- A guide ring that stops a small toothed belt running off its pulley, in a robot's tool drive.
- It fits two pulleys, with 20 and 22 teeth of 3 mm pitch. Their rims are 18.34 and 20.25 mm across.
- Beside the teeth, each has a round seat of 15.97 mm.
- The belt's back stands 1.26 mm above the rim. Its edge normally runs 1 mm from the end of the teeth.
- In the tightest place, a fixed block lies 2 mm from the end of the teeth.
- Speed reaches 4,730 rpm. The belt only brushes the ring sideways; no torque passes through it.
- Dry, enclosed space.
- Three per robot: 600 a year.

One ring should serve both pulleys, so the larger belt loop sets its diameter. On 22 teeth the belt's back reaches 20.25 + 2 × 1.26 = 22.8 mm. I make the ring 24 mm, which stands 0.6 mm above it.

It is 1.5 mm thick, leaving 0.5 mm to the fixed block. I turn it from 6061-T6 bar, part it off and tumble it.

The 16 mm bore leaves 0.03 mm on the seat for retaining compound. With so little metal under the teeth, bonding is kinder than a press fit, and the ring carries no torque.

The face towards the belt is flat out to 20 mm diameter, then slopes back by 0.5 mm over the last 2 mm of radius. The slope keeps the ring's outer edge away from a wandering belt.

The model, in build123d:

```python
"""Pinion flange."""

import math
from build123d import *

FLANGE_T = 1.5
SMALL_SEAT = 16
SMALL_FLANGE_D = 24


def chamfered(points):
    """A half section of (radius, height) corners; a third number breaks that corner."""
    out = []
    for k, (r, z, *size) in enumerate(points):
        if not size:
            out.append((r, z))
            continue
        for other in (points[k - 1], points[(k + 1) % len(points)]):
            run = math.hypot(other[0] - r, other[1] - z)
            out.append((r + (other[0] - r) * size[0] / run, z + (other[1] - z) * size[0] / run))
    return out


def half_section(points):
    with BuildSketch(Plane.XZ) as section:
        with BuildLine():
            Polyline(*chamfered(points), close=True)
        make_face()
    return section.sketch


def flange_section(seat, outside):
    """A belt guide; its flat face, z = 0, lies against the teeth."""
    return [(seat / 2, 0, 0.3), (outside / 2 - 2, 0), (outside / 2, 0.5), (outside / 2, FLANGE_T), (seat / 2, FLANGE_T)]


SMALL_FLANGE = flange_section(SMALL_SEAT, SMALL_FLANGE_D)
section = SMALL_FLANGE

with BuildPart() as piece:
    revolve(half_section(section), Axis.Z)

result = piece.part
```
